- Holds one landing leg of a drone under its 2 mm lower plate. The leg must come out for repair.
- Datum: where the leg's axis meets the plate's underside; y outward.
- Leg: carbon tube 25 mm outside, 23 inside, leaning 21° outward going down. Its end stops 10 mm from the datum, measured along the leg.
- A pillar stands on the plate above. Plate and pillar share four 4.5 mm holes at (±13.5, −9) and (±13.5, 15), and two 3.1 mm holes for dowels at (±14.5, 3).
- A hard landing pushes the foot up with 640 N, 160 mm outside the datum: 102 N m.
- The tube's wall is thin and mustn't be crushed.
- Outdoors, in spray. 480 a year.

The 102 N m has to pass from tube to screws within a few centimetres, so this is a solid milled piece of 6061-T6. The head is 36 × 37 mm, its top cut at 21° to lie flat under the plate. Over the 24 mm between the screw rows, the moment pulls about 2.1 kN on each inner M4 screw, or 240 MPa in stainless steel. The threads are 8 mm long and blind. Two 3 mm dowels place it.

The tube enters a 25.1 mm bore 32 mm deep and stops on a shoulder. A 22 mm hole goes on through the head.

A clamp that has to bend the thick head would hardly close. A cross slit therefore frees the lowest 14 mm as a band, with a 2.5 mm slit and one M4 pinch screw. The band closes on the 0.1 mm of play with a light screw load, which spares the carbon.

CAD program (build123d, mm):

```python
"""Leg socket. z runs along the leg; the top face slants to lie under the plate."""

import math
from build123d import *

PITCH = {2.5: 0.45, 3: 0.5, 4: 0.7, 6: 1, 8: 1.25}
CLEAR = {2.5: 2.9, 3: 3.4, 4: 4.5}
LEAD_IN = 0.5
PRESS = 0.02                        # off a hole that a dowel is pressed into
KEY_D = 3
KEY_LENGTH = 8
KEY_DRILL = 2.8
FRAME_THREAD = 8
SPLAY = 21
FITTING_D, FITTING_BORE = 31, 25.1
SOCKET_LENGTH, SOCKET_HEAD, SOCKET_FLOOR, SOCKET_WAY = 42, 17, 10, 22
SOCKET_W, SOCKET_IN, SOCKET_OUT, SOCKET_R = 36, 18, 19, 5
SOCKET_SCREW_Y = (-9, 15)
SOCKET_SCREWS = [(x, y) for x in (-13.5, 13.5) for y in SOCKET_SCREW_Y]
SOCKET_DOWELS = [(x, sum(SOCKET_SCREW_Y) / 2) for x in (-14.5, 14.5)]
EAR_W, EAR_OUT, PINCH_Y, SLIT, BLEND = 16, 23, 18, 2.5, 3.2
SOCKET_PINCH_Z = -35
SOCKET_BAND, CROSS_SLIT_DEPTH = 14, 15                    # a cross slit frees the clamp's band from the head
COLLAR_FOOT = 17
COLLAR_W = 38
COLLAR_HEEL = 5
DOWN = Rot(180, 0, 0)
ASTERN = Rot(0, 90, 0)
HANGING = (Align.CENTER, Align.CENTER, Align.MAX)


def on_circle(sketch, d):
    """The sketch's corners where something meets the circle of this diameter, but for its seam."""
    return [v for v in sketch.vertices() if abs(math.hypot(v.X, v.Y) - d / 2) < 0.01 and abs(v.Y) > 0.01]


def bore(d, depth):
    """A hole from each current location down its z."""
    Cylinder(d / 2, depth, align=HANGING, mode=Mode.SUBTRACT)


def tap_drill(d):
    return round(d - PITCH[d] + 0.001, 2)


def drilled_depth(d, thread):
    return thread + 2.5 * PITCH[d]


def tapped(d, thread):
    """A blind tapped hole from each current location down its z."""
    bore(d, thread)
    bore(tap_drill(d), drilled_depth(d, thread))


def doweled(depth):
    """A blind reamed hole from each current location down its z; the dowel stops on its step."""
    bore(KEY_D - PRESS, depth)
    bore(KEY_DRILL, depth + 1)


def lead_in(d):
    """A chamfer at the mouth of a bore that runs from each current location down its z."""
    Cone(d / 2, d / 2 + LEAD_IN, LEAD_IN, align=HANGING, mode=Mode.SUBTRACT)


def clamp_outline(foot=False):
    """A ring round the leg with ears for a pinch screw; the optional foot opposite is left off this part."""
    with BuildSketch() as outline:
        Circle(FITTING_D / 2)
        Rectangle(EAR_W, EAR_OUT, align=(Align.CENTER, Align.MAX))
        if foot:
            with Locations((0, COLLAR_FOOT)):
                Rectangle(COLLAR_W, COLLAR_FOOT - COLLAR_HEEL, align=(Align.CENTER, Align.MAX))
        fillet(on_circle(outline, FITTING_D), BLEND)
        fillet(outline.vertices().group_by(Axis.Y)[0], 1)
    return outline.sketch


def socket_head():
    with BuildSketch() as head:
        with Locations((0, (SOCKET_OUT - SOCKET_IN) / 2)):
            RectangleRounded(SOCKET_W, SOCKET_IN + SOCKET_OUT, SOCKET_R)
    return head.sketch


def pinch_hole(z):
    """Clear in the near ear, tapped in the far one."""
    with Locations(Pos(EAR_W / 2, -PINCH_Y, z) * ASTERN):
        bore(4, EAR_W)
        bore(CLEAR[4], EAR_W / 2)


top = Plane(Rot(-SPLAY, 0, 0))
with BuildPart() as socket:
    extrude(Pos(0, 0, -SOCKET_HEAD) * socket_head(), 2 * SOCKET_HEAD)
    split(bisect_by=top, keep=Keep.BOTTOM)
    extrude(Pos(0, 0, -SOCKET_LENGTH) * clamp_outline(), SOCKET_LENGTH - SOCKET_HEAD)
    with Locations(Pos(0, 0, -SOCKET_LENGTH) * DOWN):
        bore(FITTING_BORE, SOCKET_LENGTH - SOCKET_FLOOR)
        lead_in(FITTING_BORE)
        bore(SOCKET_WAY, 2 * SOCKET_LENGTH)
    with Locations((0, -EAR_OUT, -SOCKET_LENGTH)):
        Box(SLIT, EAR_OUT, SOCKET_BAND, align=(Align.CENTER, Align.MIN, Align.MIN), mode=Mode.SUBTRACT)
    with Locations((0, -EAR_OUT, SOCKET_BAND - SOCKET_LENGTH)):
        Box(FITTING_D, CROSS_SLIT_DEPTH, SLIT, align=(Align.CENTER, Align.MIN, Align.MIN), mode=Mode.SUBTRACT)
    pinch_hole(SOCKET_PINCH_Z)
    with Locations(top):
        with Locations(*SOCKET_SCREWS):
            tapped(4, FRAME_THREAD)
        with Locations(*SOCKET_DOWELS):
            doweled(KEY_LENGTH / 2)

result = socket.part
```
